Four 50.8 mm propellers on a small camera quadcopter spin close to people and must be shielded from the side. Measured from the craft's centre at the lower ends of its standoffs, x aft, they turn at (±33, ±33) with blades 2.4 to 6.4 mm below; the 3.5 mm standoffs, with M2 threads, stand at (±25, 0), (0, ±25) and (46.8, 0), a cage is clamped from below at the first four with its top 7 mm down, a camera cover rests 1 mm up with M2 screws at (-56.8, ±9.75), the heel of a tall camera in it dips to 0.15 mm down between x = -43 and -32, an antenna holder round the tail standoff also rests 1 mm up and reaches down behind x = 59.6 at y = ±9.4, a capacitor 10 mm across and 12.5 long lies along x from x = 30, 7.3 mm down, and a 33.5 mm square video unit, turned 45 degrees, rises in the middle to 1.8 mm down. The ground is 19.5 mm down, a knock on the rim reaches 30 N, and 1,500 are needed a year.

One moulding replaces four rings and their joints, and polycarbonate takes knocks. Everything is drafted 2 degrees or less towards a flat top, so a two-plate tool without slides makes it.

Each ring is 8 mm high, from 1 mm above the datum to 7 mm below, and so covers the blades. A hollow 1.5 mm deep for the camera's heel lowers the front rings' inner sides to 0.5 mm below the datum, still above the blades. Its bore starts at 53.6 mm and leaves about 1.5 mm round the tips. The wall is 2.25 mm, but 1.45 mm beside the video unit and the capacitor and 1.2 mm where the capacitor lies against the rear rings, and a flared lip 62.6 mm across leads air in and stiffens the rim.

The standoffs stand in sockets 1 mm deep and 3.6 mm wide, which centre the rings on the propellers. Bridges join the rings round an open middle for the video unit, and two saddles locate the capacitor. They are open below, so neutral-cure silicone must hold it in them. Four feet end 5.8 mm above the ground and catch the craft when it tips.

The weak point is the rim: with a wall of 1.45 mm all round and bridges of 1.8 mm, by estimate about 19 N would bend it onto the blades, so a 30 N knock would make them touch. Wall and lip are therefore 0.8 mm thicker outward, save between the ribs beside the video unit and the capacitor, where there is no room, and the side and end bridges are 2.3 mm. That takes the second moment of area of wall and lip from about 10 to 20 mm⁴ and, as ribs hold the stretches that stay slim, makes the rim about 1.9 times as stiff; the blades then touch at about 19 x 1.9 = 36 N. It costs about 4.5 g and makes the guard 128.6 mm wide.

The model, in CadQuery:

```python
"""Guard. z = 0 is the ground; the brief's datum, the standoffs' lower ends, lies at z = 19.5."""

from math import atan2, degrees, radians, sqrt, tan
import cadquery as cq

ROTOR_XY = 33  # 93 mm motor diagonal
ROTORS = {"front left": (-1, -1), "front right": (-1, 1), "rear right": (1, 1), "rear left": (1, -1)}
POST_R, TAIL_X = 25, 46.8  # four standoffs round the middle, and one under the tail
M2_CLEAR = 2.2
POSTS = [(-POST_R, 0), (0, POST_R), (POST_R, 0), (0, -POST_R)]
TAIL = (TAIL_X, 0)
RING_Z, RING_H, BORE_R, RING_WALL = 12.5, 8, 26.8, 2.25  # 1.5 between the throat and the blades' tips; walls stiff enough to stay off them in a knock of 30 N
RING_SLIM = 0.8  # wall and lip are so much slimmer beside the video unit and the capacitor
LIP_R, LIP_T, LIP_LAND, FLARE_H = 31.3, 1.4, 2.2, 4.5
DRAFT, POLISHED_DRAFT = 2, 0.6  # frosted walls; feet and holes
GUARD_TOP = RING_Z + RING_H
FOOT_H, FOOT_ROOT_W, FOOT_TIP_W, FOOT_ROOT_R, FOOT_TIP_R = 6.7, 11, 8.4, 4, 2.5
SIDE_BRIDGE_Y, SIDE_BRIDGE_R, END_BRIDGE_X, END_BRIDGE_Z, BRIDGE_LIP, BRIDGE_BLEND_R = 49.2, 33, 58.7, 14.6, 0.4, 20  # the bridges' outer faces
WEB_T, BRIDGE_T, ROOT_R, DECK_T, DECK_R = 1.8, 2.3, 0.6, 1.5, 21.5
BOSS_D, HOOD_BOSS_D, POST_RIB_R, CROSS_RIB_X = 5.1, 5.4, 27.6, 45
SOCKET_D, SOCKET_H = 3.6, 1  # the standoffs stand in sockets, which keep the rings centred on the propellers
CAMERA_RELIEF_X0, CAMERA_RELIEF_X1, CAMERA_RELIEF_H = -47, -32, 1.5  # room for the heel of a tall camera
WIRE_NOTCH_Y, WIRE_NOTCH_W, WIRE_NOTCH_H = 3.7, 1.7, 2.6  # open ways for the capacitor's leads
HOOD_SCREW_X, HOOD_SCREW_Y = -56.8, 9.75
HOOD_SCREWS = [(HOOD_SCREW_X, -HOOD_SCREW_Y), (HOOD_SCREW_X, HOOD_SCREW_Y)]
BRIDGE_HOLES = [(side * x, y) for x, y in HOOD_SCREWS for side in (1, -1)]
GLUE = 0.02
CAN_D = 10
CAN_L = 12.5
CAN_X = 30
CAN_Z = 12.2
SADDLE_XS = (34, 39.5)
ROTOR_CENTRES = [(sx * ROTOR_XY, sy * ROTOR_XY) for sx, sy in ROTORS.values()]
SIDE_BRIDGE_CENTRES = [(0, -SIDE_BRIDGE_Y - SIDE_BRIDGE_R), (0, SIDE_BRIDGE_Y + SIDE_BRIDGE_R)]
# The middle, in which the rings stay slim; its edges run along ribs, which hide the steps
SLIM_X, SLIM_L, SLIM_W = (TAIL_X - POST_RIB_R) / 2, POST_RIB_R + TAIL_X, 2 * POST_RIB_R


def lean(height, angle=DRAFT):
    return height * tan(radians(angle))


RING_R = BORE_R + RING_WALL + lean(RING_H)  # at the top of the draft


def level(z):
    return cq.Workplane("XY", origin=(0, 0, z))


def spread(piece, places):
    """A piece at several places (x, y)."""
    return cq.Workplane(obj=cq.Compound.makeCompound([piece.moved(cq.Location((x, y, 0))) for x, y in places]))


def sharp_corners(face):
    """The vertices at which the outlines of a face kink."""
    ends = [(edge.positionAt(t), edge.tangentAt(t)) for edge in face.Edges() for t in (0, 1)]

    def kinks(vertex):
        a, b = [tangent for point, tangent in ends if (point - vertex.Center()).Length < 0.001]
        return abs(a.dot(b)) < 0.999

    return [v for v in face.Vertices() if kinks(v)]


def drafted_walls(outline, thin):
    """The walls from a smooth outline at the guard's top down to RING_Z, where they lie so much further in."""
    drop = cq.Vector(0, 0, -RING_H)
    walls = []
    for side in cq.Solid.extrudeLinear(cq.Face.makeFromWires(outline), drop).Faces():
        normal = side.normalAt()
        if abs(normal.z) > 0.5:
            continue
        edge = max(side.Edges(), key=lambda e: e.Center().z)
        if edge.geomType() == "LINE":
            a, b = edge.startPoint(), edge.endPoint()
            down = drop - normal * thin
            walls.append(cq.Face.makeFromWires(cq.Wire.makePolygon([a, b, b + down, a + down], close=True)))
        else:
            centre, r = edge.arcCenter(), edge.radius()
            middle = edge.positionAt(0.5) - centre
            low_r = r - thin if middle.dot(normal) > 0 else r + thin
            turn = degrees(edge.Length() / r)
            start = degrees(atan2(middle.y, middle.x)) - turn / 2
            cone = cq.Solid.makeCone(low_r, r, RING_H, angleDegrees=turn)
            cone = cone.rotate(cq.Vector(0, 0, 0), cq.Vector(0, 0, 1), start).translate(centre + drop)
            walls.append(cq.Workplane(obj=cone).faces("%CONE").val())
    return cq.Shell.makeShell(walls)


def duct_air():
    """The air in one ring: a drafted throat under a flared inlet."""
    throat_z, mouth_r = GUARD_TOP - FLARE_H, LIP_R - LIP_LAND
    return (
        cq.Workplane("XZ")
        .moveTo(BORE_R, RING_Z)
        .lineTo(BORE_R + lean(throat_z - RING_Z), throat_z)
        .tangentArcPoint((mouth_r, GUARD_TOP), relative=False)
        .lineTo(0, GUARD_TOP)
        .lineTo(0, RING_Z)
        .close()
        .revolve(360, (0, 0, 0), (0, 1, 0))
        .val()
    )


def ring_lip(slim=0):
    """The flare that grows out of one ring's wall, both so much slimmer."""
    throat_z, lip_r = GUARD_TOP - FLARE_H, LIP_R - slim
    root = (BORE_R + RING_WALL - slim + lean(throat_z - RING_Z) - 0.03, throat_z)
    tip = (lip_r - 0.3, GUARD_TOP - LIP_T)
    middle = cq.Edge.makeTangentArc(cq.Vector(*root), cq.Vector(lean(1), 1), cq.Vector(*tip)).positionAt(0.5)
    return (
        cq.Workplane("XZ")
        .moveTo(*root)
        .threePointArc((middle.x, middle.y), tip)
        .lineTo(lip_r, GUARD_TOP - LIP_T + 0.2)
        .lineTo(lip_r, GUARD_TOP)
        .lineTo(0, GUARD_TOP)
        .lineTo(0, throat_z)
        .close()
        .revolve(360, (0, 0, 0), (0, 1, 0))
        .val()
    )


def ring_lips():
    """The lips of all four rings, slim in the middle."""
    middle = cq.Workplane("XY", origin=(SLIM_X, 0, 0)).rect(SLIM_L, SLIM_W).extrude(2 * GUARD_TOP)
    return spread(ring_lip(), ROTOR_CENTRES).cut(middle).union(spread(ring_lip(RING_SLIM), ROTOR_CENTRES))


def guard_foot():
    """One foot, on the +x side of a ring."""
    outer_r, tip_z, thin = BORE_R + RING_WALL, RING_Z - FOOT_H, lean(FOOT_H, POLISHED_DRAFT)
    half = [(-FOOT_ROOT_W, RING_Z + 1), (-FOOT_ROOT_W, RING_Z), (-FOOT_ROOT_W / 2, RING_Z), (-FOOT_TIP_W / 2, tip_z)]
    outline = (
        cq.Workplane("YZ")
        .polyline(half + [(-y, z) for y, z in reversed(half)])
        .close()
        .extrude(LIP_R)
        .edges("|X")
        .edges("<Z")
        .fillet(FOOT_TIP_R)
        .edges("|X")
        .filter(lambda e: abs(abs(e.Center().y) - FOOT_ROOT_W / 2) < 0.01)
        .fillet(FOOT_ROOT_R)
    )
    return (
        cq.Workplane("XZ")
        .polyline([(BORE_R, RING_Z), (outer_r, RING_Z), (outer_r - thin, tip_z), (BORE_R + thin, tip_z)])
        .close()
        .revolve(360, (0, 0, 0), (0, 1, 0))
        .intersect(outline)
    )


def guard_plan():
    """The rings as discs, and the walls and bosses between them, at the top of their draft."""
    end_x = END_BRIDGE_X - BRIDGE_T / 2
    plan = (
        cq.Sketch()
        .push(SIDE_BRIDGE_CENTRES)
        .circle(SIDE_BRIDGE_R + BRIDGE_T)
        .circle(SIDE_BRIDGE_R, mode="s")
        .reset()
        .rect(ROTOR_XY, 2 * END_BRIDGE_X, mode="i")
        .push(ROTOR_CENTRES)
        .circle(RING_R)
        .reset()
        .push([(SLIM_X, 0)])
        .rect(SLIM_L, SLIM_W, mode="s")
        .reset()
        .push([(-end_x, 0), (end_x, 0)])
        .rect(BRIDGE_T, 2 * ROTOR_XY)
        .reset()
        .push([(0, -POST_RIB_R), (0, POST_RIB_R)])
        .rect(ROTOR_XY, WEB_T)
        .reset()
        .push([(x, 0) for x in (-POST_RIB_R, POST_RIB_R, -CROSS_RIB_X, *SADDLE_XS, TAIL_X)])
        .rect(WEB_T, ROTOR_XY)
        .reset()
        .push([*POSTS, TAIL])
        .circle(BOSS_D / 2)
        .reset()
        .push(BRIDGE_HOLES)
        .circle(HOOD_BOSS_D / 2)
        .reset()
        .push(ROTOR_CENTRES)
        .circle(RING_R - RING_SLIM)
        .reset()
        .clean()
        .faces()
        .val()
    )
    blends = [v for v in sharp_corners(plan) if abs(v.X) > END_BRIDGE_X - 0.01 and abs(v.Y) > HOOD_SCREW_Y + HOOD_BOSS_D]
    plan = plan.fillet2D(BRIDGE_BLEND_R, blends)
    return plan.fillet2D(ROOT_R, sharp_corners(plan))


def guard_body():
    """The plan with drafted walls, parted from a block."""
    plan = guard_plan().translate(cq.Vector(0, 0, GUARD_TOP))
    walls = [drafted_walls(plan.outerWire(), lean(RING_H))]
    walls += [drafted_walls(window, -lean(RING_H)) for window in plan.innerWires()]
    block = level(RING_Z).rect(4 * ROTOR_XY, 4 * ROTOR_XY).extrude(RING_H).val()
    # The widest piece is the block's rim, the next is the guard, and the others fill its windows
    pieces = sorted(block.split(*walls).Solids(), key=lambda s: s.BoundingBox().xlen)
    return cq.Workplane(obj=pieces[-2])


def camera_relief():
    """The hollow under the camera."""
    floor, ramp = GUARD_TOP - CAMERA_RELIEF_H, 2 * CAMERA_RELIEF_H
    return (
        cq.Workplane("XZ")
        .polyline([(CAMERA_RELIEF_X0 - ramp, GUARD_TOP), (CAMERA_RELIEF_X0, floor), (CAMERA_RELIEF_X1, floor), (CAMERA_RELIEF_X1 + ramp, GUARD_TOP)])
        .close()
        .extrude(ROTOR_XY / 2, both=True)
        .edges("|Y")
        .edges("<Z")
        .fillet(3)
    )


def make_guard():
    guard = guard_body()

    # The end bridges and the saddles stay clear of the rings' lower edge
    clear_h = END_BRIDGE_Z - RING_Z
    for xs, width, length, ring_r in (
        ((-END_BRIDGE_X, END_BRIDGE_X), 2 * HOOD_BOSS_D, 2 * ROTOR_XY, RING_R),
        (SADDLE_XS, 3 * WEB_T, ROTOR_XY, RING_R - RING_SLIM),
    ):
        rings = level(RING_Z).pushPoints(ROTOR_CENTRES).circle(ring_r).extrude(clear_h)
        guard = guard.cut(level(RING_Z).pushPoints([(x, 0) for x in xs]).rect(width, length).extrude(clear_h).cut(rings))

    # The capacitor and its leads
    guard = guard.cut(cq.Workplane("YZ", origin=(CAN_X, 0, CAN_Z)).circle(CAN_D / 2 + GLUE).extrude(CAN_L))
    guard = guard.cut(
        cq.Workplane("YZ", origin=(POST_RIB_R, 0, RING_Z))
        .pushPoints([(-WIRE_NOTCH_Y, 0), (WIRE_NOTCH_Y, 0)])
        .slot2D(2 * WIRE_NOTCH_H, WIRE_NOTCH_W, 90)
        .extrude(WEB_T + ROOT_R, both=True)
    )

    # Lips, and the band that carries them along the bridges
    guard = guard.union(ring_lips())
    sides = (
        level(GUARD_TOP)
        .pushPoints(SIDE_BRIDGE_CENTRES)
        .circle(SIDE_BRIDGE_R + WEB_T / 2)
        .extrude(-DECK_T)
        .cut(level(GUARD_TOP).pushPoints(SIDE_BRIDGE_CENTRES).circle(SIDE_BRIDGE_R - BRIDGE_LIP).extrude(-DECK_T))
        .intersect(level(GUARD_TOP).rect(ROTOR_XY, 2 * END_BRIDGE_X).extrude(-DECK_T))
    )
    guard = guard.union(sides)

    # Decks under the camera hood's foot and the antenna holder, and at the standoffs
    deck_x = END_BRIDGE_X + BRIDGE_LIP - HOOD_BOSS_D / 2
    guard = guard.union(level(GUARD_TOP).pushPoints([(-deck_x, 0), (deck_x, 0)]).rect(HOOD_BOSS_D, 2 * ROTOR_XY - 10).extrude(-DECK_T))
    guard = guard.union(
        level(GUARD_TOP)
        .polarArray((DECK_R + POST_RIB_R) / 2, 0, 360, 4)
        .rect(POST_RIB_R - DECK_R, ROTOR_XY / 2)
        .extrude(-DECK_T)
    )
    guard = guard.cut(spread(duct_air(), ROTOR_CENTRES))

    # What the mould's upper half sinks into the guard: the standoffs' sockets, and the hollow under the camera
    socket = cq.Solid.makeCone(SOCKET_D / 2, SOCKET_D / 2 + lean(SOCKET_H), SOCKET_H, cq.Vector(0, 0, GUARD_TOP - SOCKET_H))
    guard = guard.cut(spread(socket, [*POSTS, TAIL])).cut(camera_relief())

    hole = cq.Solid.makeCone(M2_CLEAR / 2 + lean(RING_H, POLISHED_DRAFT), M2_CLEAR / 2, RING_H, cq.Vector(0, 0, RING_Z))
    guard = guard.cut(spread(hole, [*POSTS, TAIL, *BRIDGE_HOLES]))

    foot = guard_foot().translate((ROTOR_XY * sqrt(2), 0, 0))
    for angle in (45, 135, 225, 315):
        guard = guard.union(foot.rotate((0, 0, 0), (0, 0, 1), angle))
    return guard


result = make_guard()
```
